An open toothed belt pulls a carriage along a profile, and this part joins both belt ends to the carriage. Heights are from the profile's underside. The belt is HTD 5M, 15 mm wide, teeth down and 2.1 mm deep, with its tooth roots at 38.35 mm. It runs in a groove 20 mm wide with its floor at 32 mm; the profile's top is at 40 mm.

Above the belt the carriage has a flat land at 39.85 mm, 72 mm long and 14.6 mm wide. On each side of the land is a pocket 48 mm long, from 7.3 to 17.5 mm off centre and up to 47 mm high. M3 screws come down into the pockets at ±12 mm along and ±13 mm across. One belt end pulls with up to 265 N. The ends must go in with the carriage on the rail. We need 10 a year.

The belt has to be held by its teeth, because a plain squeeze can creep. Fourteen slots at 5 mm pitch take seven teeth of each end, so at 265 N each tooth carries 38 N. Four screws draw the clamp up until its wings stop against the pockets' roofs at 47 mm. There the carriage's land just meets the belt's back, without a squeeze, and keeps the teeth from climbing out of their slots.

The keel is 72 mm long and 18.8 mm wide, which leaves 0.6 mm on each side in the groove. Its underside stands at 35 mm, 3 mm above the groove's floor. With the screws slack it drops by that much, more than the 2.1 mm tooth, and the belt ends can be pushed in from outside.

Two wings, 40 mm long and 4 mm thick, rise past the belt's edges into the carriage's pockets and hold the M3 threads. The slots are 17 mm long, so their rounded corners don't pinch the 15 mm wide teeth. I mill it from 6061, all the slots in one clamping to keep the pitch true.

CAD program (build123d, mm):

```python
"""Belt clamp. Seven teeth of each end of the belt lie in its slots. Slackened, it drops far enough to push the ends in on the rail."""

import math
from build123d import *

Z = Vector(0, 0, 1)
TEETH = 20
BELT_PITCH = 5
BELT_BACK = 1.5
BELT_TOOTH = 2.1
PULLEY_D = TEETH * BELT_PITCH / math.pi - 1.14
AXIS_Z = 23
CARRIAGE_Z1 = 50
CLAMP_L, CLAMP_KEEL, CLAMP_Z, CLAMP_WAY = 72, 18.8, 35, 15.4
FLANGE_L, FLANGE_W, FLANGE_Z = 40, 34, (43, 47)
CLAMP_TAPS = [(x, y) for x in (-12, 12) for y in (-13, 13)]
CLAMP_SLOTS = 14
CLAMP_SLOT_W = 3.2
CLAMP_SLOT_L = 17
CLAMP_SLOT_R = 1.3
BELT_ROOT_Z = AXIS_Z + PULLEY_D / 2
LAND_Z = BELT_ROOT_Z + BELT_BACK


def mouths(points, along):
    return Locations(*[Plane(origin=p, z_dir=along) for p in points])


def hole(points, along, d, depth):
    """Plain holes from these points."""
    with mouths(points, along):
        Cylinder(d / 2, depth, align=(Align.CENTER, Align.CENTER, Align.MIN), mode=Mode.SUBTRACT)


def slab(xs, ys, zs, mode=Mode.ADD):
    """A block between two values on each axis."""
    with Locations((sum(xs) / 2, sum(ys) / 2, sum(zs) / 2)):
        Box(*(abs(b - a) for a, b in (xs, ys, zs)), mode=mode)


def both(half):
    return -half, half


def level(points, z):
    return [(x, y, z) for x, y in points]


def clamp_slots():
    with BuildSketch(Plane.XY.offset(BELT_ROOT_Z - BELT_TOOTH)) as slots:
        with GridLocations(BELT_PITCH, 1, CLAMP_SLOTS, 1):
            RectangleRounded(CLAMP_SLOT_W, CLAMP_SLOT_L, CLAMP_SLOT_R)
    return slots.sketch


with BuildPart() as clamp:
    slab(both(CLAMP_L / 2), both(CLAMP_KEEL / 2), (CLAMP_Z, LAND_Z))
    slab(both(FLANGE_L / 2), both(CLAMP_KEEL / 2), (LAND_Z, FLANGE_Z[0]))
    slab(both(FLANGE_L / 2), both(FLANGE_W / 2), FLANGE_Z)
    slab(both(CLAMP_L), both(CLAMP_WAY / 2), (BELT_ROOT_Z, CARRIAGE_Z1), Mode.SUBTRACT)
    extrude(clamp_slots(), FLANGE_Z[1] - CLAMP_Z, dir=Z, mode=Mode.SUBTRACT)
    hole(level(CLAMP_TAPS, LAND_Z), Z, 3, CARRIAGE_Z1)

result = clamp.part
```
